- Holds the cream in a heart-shaped makeup compact. It is filled on its own, then fitted.
- Contents: 5 cm³ of wax-and-oil cream, poured at 70–80 °C, taken out by finger or sponge.
- Sits in a heart-shaped well. At the well's floor: 50.4 mm wide, 44.3 mm long, tip radius 6.3 mm, cleft radius 2.7 mm, floor corner 0.45 mm. The sides open upward at 1°.
- The well is 4.4 mm deep. Nothing may stand above it, though the shut lid leaves about 4.3 mm between there and its mirror.
- Pressed home by its rim.
- The whole compact has a tight mass limit, so spare grams count.
- 100,000 a year, from a small press room.

Hot cream and a thin wall point to sheet metal. I use 0.3 mm DC01, a soft drawing steel, tinned against rust. It is blanked, drawn in one stroke and trimmed, which suits 100,000 a year.

The outside is 50.2 × 44.0 mm, about 0.1 mm a side inside the well's floor, so the pan drops in and centres itself. At 4.0 mm deep on 0.1 mm of glue, its rim lies 0.3 mm under the top of the well. The floor is about 1,620 mm², so 5 cm³ stands 3.1 mm deep with 0.6 mm to spare.

Corners decide whether the sheet tears. The bottom radius is 0.9 mm inside, three thicknesses, and the cleft is rounded to about 3 mm. The rim stays a bare trimmed edge. A curl would need room at the sides that the well doesn't have, so burrs must be kept off it.

The part in OpenSCAD (millimetres):

```openscad
// Pan.

$fn = 192;

PAN = [-48.5, [[6, 23], [39, 46], [21.5, 35], [11, 66], [17, 85]], 3];
SHEET = 0.3;
PAN_H = 4;
PAN_R = 0.9;
EPS = 0.01;

function steps(turn) = ceil(abs(turn) * $fn / 360);

// points of the right side, from arc i at [x, y] up to the cleft
function half(arcs, cleft, inset, x, y, way = 0, i = 0) =
    let (
        radius = arcs[i][0],
        r = radius - inset,
        cx = x - r * sin(way),
        cy = y + r * cos(way),
        last = i == len(arcs) - 1,
        // the last arc runs into the rounding of the cleft
        end = last ? 180 + asin(cx / (radius + cleft)) : way + arcs[i][1],
        n = steps(end - way)
    )
    concat(
        [for (j = [0 : n - 1])
            let (a = way + (end - way) * j / n)
            [cx + r * sin(a), cy - r * cos(a)]],
        last
            ? rounding(cy + sqrt(pow(radius + cleft, 2) - cx * cx), cleft + inset, end)
            : half(arcs, cleft, inset, cx + r * sin(end), cy - r * cos(end), end, i + 1)
    );

// right side of the cleft, down to the notch
function rounding(cy, r, way) =
    let (n = steps(way - 180))
    concat(
        [for (j = [0 : n - 1])
            let (a = way + (180 - way) * j / n)
            [-r * sin(a), cy + r * cos(a)]],
        [[0, cy - r]]
    );

function heart(shape, inset = 0) =
    let (
        right = half(shape[1], shape[2], inset, 0, shape[0] + inset),
        left = [for (i = [len(right) - 2 : -1 : 1]) [-right[i][0], right[i][1]]]
    )
    concat(right, left);

// The outside (inset -SHEET / 2) or the inside of the pan.
module cup(inset, bottom, top = 0) {
    r = PAN_R + SHEET / 2 - inset;
    n = $fn / 16;

    // inset and height of each ring: the bottom fillet, then the rim
    levels = concat(
        [for (k = [0 : n])
            let (a = 90 * k / n)
            [inset + r * (1 - sin(a)), bottom + r * (1 - cos(a))]],
        [[inset, top]]
    );
    rings = [for (l = levels) [for (p = heart(PAN, l[0])) [p[0], p[1], l[1]]]];
    m = len(rings[0]);
    rim = len(rings) - 1;

    polyhedron(
        points = [for (ring = rings) for (p = ring) p],
        faces = concat(
            [[for (i = [0 : m - 1]) i]],
            [for (k = [0 : rim - 1]) for (i = [0 : m - 1])
                let (j = (i + 1) % m)
                [k * m + i, (k + 1) * m + i, (k + 1) * m + j, k * m + j]],
            [[for (i = [m - 1 : -1 : 0]) rim * m + i]]
        ),
        convexity = 4
    );
}

module pan() {
    difference() {
        cup(-SHEET / 2, -PAN_H);
        cup(SHEET / 2, SHEET - PAN_H, EPS);
    }
}

pan();
```
